All positions in mm from the motor's mounting face; minus is toward the output.

- Output end: 14 h6 x 25, tip at -41, key 5 x 5 x 20, M5 end thread. 16 N m peak, 490 N sideways at -28.5, 3,000 rpm.
- Lip seal for 18 mm, from -11.5 to -4.5.
- Front bearing, 20 x 14, from -0.5; a spring pushes it rearward with 120 N.
- Two rotor cores, bore 22, from 15 to 52, pressed on, 6 mm key.
- Brake hub, bore 20, from 79 to 90, thin-walled, pressed on, 6 mm key. Up to 10 N m.
- Rear bearing, 17 x 12, from 93, with a 1.5 mm supporting ring before it and a 17 x 1 circlip behind.
- Encoder sleeve, bore 8, from 107.5 to 128.8, 2 mm key, clamped by a central M4 screw.
- Cores, hub and rear bearing go on from the rear.
- 6,000 a year.

C45 bar is strong enough and can be hardened locally under the seal's lip. The shaft is turned, its keyways are milled, and all seats are ground between centres so that they share one axis. Straight threaded holes in the ends would give the centres nothing to run in, so each hole has a 60 degree cone at its mouth, 7 mm wide at the output end, which stays 0.5 mm clear of the keyway, and 6 mm wide at the stub. Each cone takes about 2 mm of thread, which leaves about 10 mm of the M5 and 9 mm of the M4.

The diameters step down rearward from a 27 mm collar between 13.5 and 15. The front bearing stops on one side of it and the cores on the other. The core seat is 22.03 for a firm press. Behind it the shaft drops to 21.9, so that the cores slide freely until they reach their seat. That step also stops the brake hub, whose seat has only 0.02 of interference because its wall is thin. As drawn, the core seat ends at 53 in a square edge, and the chamfers in the cores' bores stop at 22.2, too wide to lead them onto 22.03, so the edge would catch and shave the bores. Before it is made, the seat's last 1 mm, from 52 to 53, must be tapered down to 21.9; the cores end at 52 and lose no grip. The stub ends at 127, short of the sleeve, so the screw clamps the sleeve and not the shaft.

At the output key the sound core is 11 mm: 16 x 16,000 / (π x 11³) = 61 MPa. A 1 mm radius eases the step to 18, where the side force adds 490 x 12.5 x 32 / (π x 14³) = 23 MPa. All four keyways lie in one line.

The part in OpenSCAD (millimetres):

```openscad
// Shaft.

$fn = 96;
eps = 0.01;

LEAD_IN = 0.5;
PITCH = [[2.5, 0.45], [3, 0.5], [4, 0.7], [5, 0.8], [6, 1]];
HOUSING_Z = 9.5;
HOUSING_L = 75;
BRACKET_Z = HOUSING_Z + HOUSING_L;
REAR_SEAT = 8.5;
FRONT_BEARING = [20, 47, 14];
REAR_BEARING = [17, 40, 12];
SEAL = [18, 30, 7];
FRONT_BEARING_Z = -0.5;
WASHER_ROOM = 1.5;
SEAT_FLOOR_Z = FRONT_BEARING_Z - WASHER_ROOM;
SUPPORT_WASHER = [17, 24, 1.5];  // DIN 988 SS: gives the 6203 its abutment of 21.2 or more
REAR_BEARING_Z = BRACKET_Z + REAR_SEAT;
JOURNAL_FIT = 0.008;
STACK_Z = 15;
STACK_L = 37;
CORE_BORE = 22;
CORE_PRESS = 0.03;
HUB_Z = 79;
HUB_L = 11;
HUB_BORE = 20;
HUB_PRESS = 0.02;  // lighter than the cores' fit, since the sintered collar is thin over its keyway
TIP_Z = -41;
END_D = 13.995;
END_L = 25;
END_BLEND = 1;
END_KEY = [5, 5, 20, 3];  // width, height, length, depth in the shaft
END_M = 5;
END_THREAD = 12;
END_CENTRE = 7;  // widths at the mouth; the first stays 0.5 clear of the output keyway
STUB_CENTRE = 6;
CORE_KEY = [6, 6, 32, 3.5];
HUB_KEY = [6, 6, 10, 3.5];
STUB_KEY = [2, 2, 6, 1.2];
KEY_PRESS = 0.02;
COLLAR_D = 27;
RELIEVED_D = 21.9;
STUB_D = 8;
STUB_Z = 107.5;
STUB_END_Z = 127;
STUB_M = 4;
STUB_THREAD = 11;
BEARING_CLIP = [17, 16.2, 1];
SUPPORT_Z = REAR_BEARING_Z - SUPPORT_WASHER[2];
SHAFT_STEPS = [  // diameter, from, to
    [END_D, TIP_Z, TIP_Z + END_L],
    [SEAL[0] - 0.02, TIP_Z + END_L, SEAT_FLOOR_Z],
    [FRONT_BEARING[0] + JOURNAL_FIT, SEAT_FLOOR_Z, FRONT_BEARING_Z + FRONT_BEARING[2]],
    [COLLAR_D, FRONT_BEARING_Z + FRONT_BEARING[2], STACK_Z],
    [CORE_BORE + CORE_PRESS, STACK_Z, STACK_Z + STACK_L + 1],
    [RELIEVED_D, STACK_Z + STACK_L + 1, HUB_Z],
    [HUB_BORE + HUB_PRESS, HUB_Z, SUPPORT_Z],
    [REAR_BEARING[0] + JOURNAL_FIT, SUPPORT_Z, STUB_Z],
    [STUB_D - 0.02, STUB_Z, STUB_END_Z],
];
CLIP_GROOVE_Z = REAR_BEARING_Z + REAR_BEARING[2];
SHAFT_KEYS = [
    [CORE_KEY, STACK_Z + STACK_L / 2],
    [HUB_KEY, HUB_Z + HUB_L / 2],
    [STUB_KEY, STUB_Z + 4.5],
];

module annulus(inner, outer, z0, z1) {
    rotate_extrude()
        translate([inner, z0])
            square([outer - inner, z1 - z0]);
}

function drill_point(d) = d / 2 / tan(70);

// A drilled hole from z = 0 downward, with its thread drawn at the major diameter.
module blind_hole(d, depth, thread, thread_depth) {
    rotate_extrude()
        polygon([
            [0, eps], [thread / 2, eps], [thread / 2, -thread_depth], [d / 2, -thread_depth],
            [d / 2, -depth], [0, -depth - drill_point(d)],
        ]);
}

module tapped_hole(m, depth, runout = 3) {
    pitch = lookup(m, PITCH);
    blind_hole(m - pitch, depth + runout * pitch, m, depth);
}

// The 60 degree cone in which a grinding centre runs, d wide at z = 0.
module centre(d) {
    depth = d / 2 / tan(30);
    translate([0, 0, -depth])
        cylinder(h = depth + eps, r1 = 0, r2 = d / 2 + eps * tan(30));
}

function lead_in(d, other) =
    d - other < 1 ? 0 : d - other < 3.5 || d == COLLAR_D ? 0.3 : LEAD_IN;

// The rounded inner corner where the output end meets the seal seat.
function end_blend() = [
    for (a = [180:-7.5:90])
        [END_D / 2 + END_BLEND * (1 + cos(a)), TIP_Z + END_L - END_BLEND * (1 - sin(a))]
];

// The shaft's outline as (r, z) from the tip to the encoder end, with a lead-in on every step
// but the 0.13 one behind the core seat, which still needs one.
function shaft_profile() = [
    for (k = [0:len(SHAFT_STEPS) - 1])
        let (
            d = SHAFT_STEPS[k][0],
            z0 = SHAFT_STEPS[k][1],
            z1 = SHAFT_STEPS[k][2],
            first = lead_in(d, k > 0 ? SHAFT_STEPS[k - 1][0] : 0),
            last = lead_in(d, k < len(SHAFT_STEPS) - 1 ? SHAFT_STEPS[k + 1][0] : 0)
        )
        each concat(
            first > 0 ? [[d / 2 - first, z0], [d / 2, z0 + first]] : [[d / 2, z0]],
            last > 0 ? [[d / 2, z1 - last], [d / 2 - last, z1]]
                : k == 0 ? end_blend() : [[d / 2, z1]]
        )
];

function shaft_radius(z) = [for (s = SHAFT_STEPS) if (s[1] <= z && z < s[2]) s[0] / 2][0];

// A round-ended keyway along the shaft, centred on z and open towards +y.
module keyway(key, z) {
    width = key[0] - KEY_PRESS;
    translate([0, shaft_radius(z) - key[3], z])
        rotate([-90, 0, 0])
            linear_extrude(key[1])
                hull()
                    for (side = [-1, 1])
                        translate([0, side * (key[2] - width) / 2])
                            circle(d = width);
}

module shaft() {
    open_keyway = [END_KEY[0], END_KEY[1], 2 * END_KEY[2] + END_KEY[0], END_KEY[3]];
    difference() {
        rotate_extrude()
            polygon(concat([[0, TIP_Z]], shaft_profile(), [[0, STUB_END_Z]]));

        annulus(BEARING_CLIP[1] / 2, BEARING_CLIP[0], CLIP_GROOVE_Z, CLIP_GROOVE_Z + BEARING_CLIP[2] + 0.1);

        keyway(open_keyway, TIP_Z);
        for (k = SHAFT_KEYS)
            keyway(k[0], k[1]);

        translate([0, 0, STUB_END_Z]) {
            tapped_hole(STUB_M, STUB_THREAD);
            centre(STUB_CENTRE);
        }
        translate([0, 0, TIP_Z])
            rotate([180, 0, 0]) {
                tapped_hole(END_M, END_THREAD);
                centre(END_CENTRE);
            }
    }
}

shaft();
```
